- Turns the liquid at the end of a drone's spray boom down into a nozzle body, and carries that body.
- Datum: where the boom's axis meets the nozzle's; x outward along the boom, z up.
- The boom is a stainless tube, 16 mm outside and 15 inside. It ends at x -9, and its last 18 mm are bare metal.
- The nozzle body seals on a flat face at z -24 with its own ring. Its thread is G1/4, 7 mm long.
- Pressure 3.5 bar; the nozzle body with its cap and tip weighs about 50 g.
- Crop chemicals, sun, knocks against crop and truck.
- 600 a year.

The drop is a moulded elbow in PA6-GF30, which is stiff and takes knocks. Two cores, one along the boom and one up the port, meet inside and draw straight out, so the mould stays simple. The G1/4 thread is tapped afterwards.

The boom enters a socket 18 mm deep, 16.1 mm wide at its stop and slightly wider at the mouth through draft. The gap holds epoxy. Pressure pushes the drop off with 0.35 x 204 mm² = 71 N; over 905 mm² of bond that is 0.08 MPa, so the joint's length serves knocks more than pressure.

The port is a 19 mm boss whose end is the flat sealing face. Its thread is 9.5 mm deep, more than the 7 mm that enters. The wall round the socket is 2.6 mm at its stop and, through the draft, 2.4 mm at its mouth, and the top closes 11 mm above the boom's axis.

The part in build123d (millimetres):

```python
"""End drop."""

import math
from collections import namedtuple
from functools import cache
from build123d import *

PORT_D = 13.16
PORT_DRILL = 11.8
LEAD_IN = 0.6  # chamfer at the mouth of a socket or bore
BOOM_D = 16
FITTING_WALL, PORT_BOSS = 2.6, 19
DROP_DOWN, DROP_UP, DROP_INLET, DROP_WAY, DROP_STOP, DROP_LAP = 24, 11, 22, 7, 9, 18  # the boom ends DROP_STOP short of a drop's axis, and is bonded over DROP_LAP
CORE_DRAFT = 0.6
UP, DOWN = (0, 0, 1), (0, 0, -1)


def tan(degrees):
    return math.tan(math.radians(degrees))


def outline(points, radius=0):
    """A face through the points (x, y) or (x, y, corner radius)."""
    face = Face(Wire.make_polygon([(p[0], p[1], 0) for p in points]))
    if face.normal_at().Z < 0:
        face = Face(Wire.make_polygon([(p[0], p[1], 0) for p in reversed(points)]))
    for size in sorted({p[2] if len(p) > 2 else radius for p in points} - {0}):
        spots = [Vector(p[0], p[1]) for p in points if (p[2] if len(p) > 2 else radius) == size]
        face = face.fillet_2d(size, [v for v in face.vertices() if any((Vector(v) - s).length < 1e-6 for s in spots)])
    return face


def spun(section, axis=Axis.Z, mode=Mode.ADD):
    """Revolves (radius, height) points about z, or about x."""
    face = Plane.XZ * outline(section) if axis == Axis.Z else outline([(p[1], p[0], *p[2:]) for p in section])
    return revolve(face, axis, mode=mode)


def rod(d, start, along, length):
    return Solid.make_cylinder(d / 2, length, Plane(origin=start, z_dir=along))


Drilling = namedtuple("Drilling", "at along d depth tap tap_depth through")


def drill(holes):
    """Cuts the holes from the part that is being built; a blind one ends in the drill's point."""
    for h in holes:
        cutters = [rod(h.d, h.at, h.along, h.depth)]
        if h.tap:
            cutters.append(rod(h.tap, h.at, h.along, h.tap_depth))
        if not h.through:
            cutters.append(Solid.make_cone(h.d / 2, 0, h.d / 2 / tan(59), Plane(origin=Vector(h.at) + Vector(h.along) * h.depth, z_dir=h.along)))
        for cutter in cutters:
            add(cutter, mode=Mode.SUBTRACT)


def drilled(blank, holes):
    with BuildPart() as piece:
        add(blank)
        drill(holes)
    return piece.part


PORT_THREAD, PORT_DEPTH, DROP_SEAT = 9.5, 12, BOOM_D + 0.1
DROP_MOUTH = DROP_SEAT + 2 * DROP_LAP * tan(CORE_DRAFT)
DROP_D = DROP_SEAT + 2 * FITTING_WALL
DROP_PORTS = [Drilling((0, 0, z), along, PORT_DRILL, PORT_DEPTH, PORT_D, PORT_THREAD, False) for z, along in ((-DROP_DOWN, UP), (DROP_INLET, DOWN))]  # G1/4; this part has only the first, its outlet


def port_core(mouth, end):
    """A port before it is tapped, and the way behind it, from one height to another."""
    with BuildPart() as core:
        spun([(0, mouth), (PORT_DRILL / 2, mouth), (PORT_DRILL / 2 - abs(end - mouth) * tan(CORE_DRAFT), end, 1.5), (0, end)])
    return core.part


def socket_core(stop):
    """The boom's seat, from -x up to a stop so far short of the drop's axis, and the way on from there."""
    mouth = -stop - DROP_LAP
    onward = [(DROP_WAY / 2 + 1.5, -stop), (DROP_WAY / 2 + 1, 0)] if stop else []
    with BuildPart() as core:
        spun([(0, mouth), (DROP_MOUTH / 2 + LEAD_IN, mouth), (DROP_MOUTH / 2, mouth + LEAD_IN), (DROP_SEAT / 2, -stop), *onward, (0, 0)], Axis.X)
    return core.part


def end_drop_cores():
    """Its hollows, by the way that each opens."""
    return {"-Z": port_core(-DROP_DOWN, DROP_UP - FITTING_WALL), "-X": socket_core(DROP_STOP)}


@cache
def end_drop_blank():
    """A moulded elbow, bonded with epoxy on the boom's bare end."""
    cores, mouth = end_drop_cores(), -DROP_STOP - DROP_LAP
    with BuildPart() as drop:
        spun([(0, -DROP_DOWN), (PORT_BOSS / 2, -DROP_DOWN), (PORT_BOSS / 2, DROP_UP, 3), (0, DROP_UP)])
        spun([(0, mouth), (DROP_D / 2, mouth, 0.8), (DROP_D / 2, 1 - DROP_STOP), (DROP_WAY, 5 - DROP_STOP), (DROP_WAY, 0), (0, 0)], Axis.X)
        add(list(cores.values()), mode=Mode.SUBTRACT)
    return drop.part


@cache
def make_end_drop():
    return drilled(end_drop_blank(), DROP_PORTS[:1])


result = make_end_drop()
```
